- Lower leg of a robot with a sprung foot. Datum: the knee axis.
- A belt pulley on that axis turns the shin: 61 mm across, 21 mm wide, with M3 threads in both faces 17 mm down the leg and 9 mm to each side.
- Two 608 bearings (22 mm outside, 7 mm wide) lie from 7.5 to 14.5 mm either side of the middle. The pulley's recesses hold the inner 3 mm of each.
- The shin must fit between thigh plates 31 mm apart and turn 120 degrees either way.
- Foot: a 21 mm rubber ball on an 8 mm rod, sole at 268 mm when extended, 31 mm of travel. The rod runs in a 15 × 45 mm ball bushing. A die spring, 18 mm outside, fits round it below the shin. With the foot extended, the rod's top is at 95 mm, and a 12 mm clip on the rod limits extension by seating at 99 mm.
- Knee torque 10.6 N m. Two a year.

The shin is one PA12 print, 30 × 31 mm in section, since fork, lattice and foot guide would otherwise be several pieces.

The top is a fork with a slot 21 mm wide for the pulley. Its 4.5 mm cheeks hold the outer part of each bearing, so bearings and pulley line up. Four M3 screws take the torque at 10.6 / (4 × 0.0192) = 138 N each.

Below, a zigzag lattice of 3.5 mm struts saves material between two side walls 4 mm thick. The walls carry the bending: 10,600 / (2 × 4 × 31² / 6) = 8 MPa, slightly more with the rounded edges.

The lower end is bored for the bushing, and the spring, which bears on the end at 149 mm, keeps it in. A ledge at 64 mm stops the rod after 31 mm. With the foot pushed in 6 mm, the clip goes in through a slot that cuts one strut; that strut's ends are left square.

The model, in CadQuery:

```python
"""Shin."""

import math
import cadquery as cq

FOOT_SAG, FOOT_STROKE = 6, 31
LEAD_IN = 0.5
TIGHT = 0.04  # across a press fit in nylon; bearing seats are bored after printing
PUSH = 0.1  # across a hole in nylon that is reamed after printing
EDGE = 2  # radius on the long edges of printed links
CLEAR = {3: 3.4, 4: 4.5, 5: 5.5, 6: 6.6}
BEARINGS = {"625": (5, 16, 5), "608": (8, 22, 7), "6800": (10, 19, 5), "6901": (12, 24, 6)}
KNEE_PULLEY_WIDTH = 17
PULLEY_FLANGE = 2
KNEE_SPOTS = [(17, z) for z in (-9, 9)]
SHIN_Y, SHIN_Z, SHIN_END, LATTICE, LATTICE_Y = 15, 15.5, 149, range(50, 123, 12), 11
STRUT, CLIP_SLOT, STRUT_GAP = 3.5, (-1.2, 0.5), 4  # the clip's slot parts one strut, whose ends are cut square
BUSHING_D = 15
BUSHING = 45
ROD_D = 8
ROD_TOP = 95
CLIP_SEAT = 99
PULLEY_Y = KNEE_PULLEY_WIDTH / 2 + PULLEY_FLANGE


def block(start, end, y, z):
    """A block from start to end along x, which reaches y and z to either side of the axis."""
    return cq.Workplane("YZ", origin=(start, 0, 0)).rect(2 * y, 2 * z).extrude(end - start)


def rod(start, end, d):
    """A cylinder from start to end along x."""
    return cq.Workplane("YZ", origin=(start, 0, 0)).circle(d / 2).extrude(end - start)


def head_size(thread):
    return 2.24 * thread  # ISO 10642


nodes = [(x, LATTICE_Y * (-1) ** k) for k, x in enumerate(LATTICE)]
shoulder, stop, slot = SHIN_END - BUSHING, ROD_TOP - FOOT_STROKE, [CLIP_SEAT - FOOT_SAG + x for x in CLIP_SLOT]
(strut_x, strut_y), slope, gap_x = nodes[3], 2 * LATTICE_Y / LATTICE.step, sum(slot) / 2

shin = (
    block(0, SHIN_END - 9, SHIN_Y, SHIN_Z)
    .edges("|X")
    .fillet(EDGE)
    .union(cq.Workplane("XZ").circle(SHIN_Z).extrude(SHIN_Y, both=True))
    .union(block(SHIN_END - 9, SHIN_END - 6, SHIN_Y, SHIN_Z + 1.5).edges("|X").fillet(EDGE))
)
collar = (
    cq.Workplane("XY")
    .polyline([(SHIN_END - 6, 0), (SHIN_END - 6, 13), (SHIN_END, 11), (SHIN_END, 0)])
    .close()
    .revolve(360, (0, 0, 0), (1, 0, 0))
)
fork = block(-SHIN_Z - 5, 46, PULLEY_Y, SHIN_Z).edges("|Z").fillet(2)  # fork for the pulley and its belt
shin = shin.union(collar).cut(fork)

lattice = block(LATTICE[0], SHIN_END - 13, LATTICE_Y, SHIN_Z)
for (x0, y0), (x1, y1) in zip(nodes, nodes[1:]):
    strut = (
        cq.Workplane("XY")
        .center((x0 + x1) / 2, (y0 + y1) / 2)
        .slot2D(math.hypot(x1 - x0, y1 - y0) + STRUT, STRUT, math.degrees(math.atan2(y1 - y0, x1 - x0)))
        .extrude(SHIN_Z, both=True)
    )
    lattice = lattice.cut(strut)
lattice = lattice.cut(block(LATTICE[-1] - 1, LATTICE[-1] + 2, LATTICE_Y, SHIN_Z))

shin = (
    shin.cut(lattice)
    .union(rod(CLIP_SEAT, LATTICE[-1], 2 * LATTICE_Y + 1))  # sleeve of the bushing
    .union(block(stop - 4, stop, LATTICE_Y, 7))  # the rod's upper stop
    .cut(rod(stop, CLIP_SEAT, 14))
    .cut(rod(CLIP_SEAT, shoulder, ROD_D + 1))
)

clip = cq.Workplane("XY").center(gap_x, 0).rect(slot[1] - slot[0], 13).extrude(SHIN_Z)
gap = (
    cq.Workplane("XY")
    .rect(STRUT_GAP, STRUT_GAP)
    .extrude(SHIN_Z)
    .rotate((0, 0, 0), (0, 0, 1), math.degrees(math.atan(slope)))
    .translate((gap_x, strut_y + slope * (gap_x - strut_x), 0))
)
shin = shin.cut(clip).cut(gap)  # the clip goes in here

bushing_r = (BUSHING_D + PUSH) / 2
bushing_seat = (
    cq.Workplane("XY")
    .polyline(
        [
            (SHIN_END, 0),
            (SHIN_END, bushing_r + LEAD_IN),
            (SHIN_END - LEAD_IN, bushing_r),
            (shoulder, bushing_r),
            (shoulder, 0),
        ]
    )
    .close()
    .revolve(360, (0, 0, 0), (1, 0, 0))
)
bearing_r = (BEARINGS["608"][1] - TIGHT) / 2
bearing_seats = (
    cq.Workplane("XY")
    .polyline(
        [
            (0, -SHIN_Y),
            (bearing_r + LEAD_IN, -SHIN_Y),
            (bearing_r, -SHIN_Y + LEAD_IN),
            (bearing_r, SHIN_Y - LEAD_IN),
            (bearing_r + LEAD_IN, SHIN_Y),
            (0, SHIN_Y),
        ]
    )
    .close()
    .revolve(360, (0, 0, 0), (0, 1, 0))
)
shin = shin.cut(bushing_seat).cut(bearing_seats)  # the spring keeps the bushing in

for side in (-1, 1):
    cheek = cq.Workplane(cq.Plane(origin=(0, side * SHIN_Y, 0), xDir=(1, 0, 0), normal=(0, side, 0)))
    shin = (
        shin.copyWorkplane(cheek)
        .pushPoints(KNEE_SPOTS)
        .cskHole(CLEAR[3], head_size(3), 90, depth=SHIN_Y - PULLEY_Y)
    )

result = shin
```
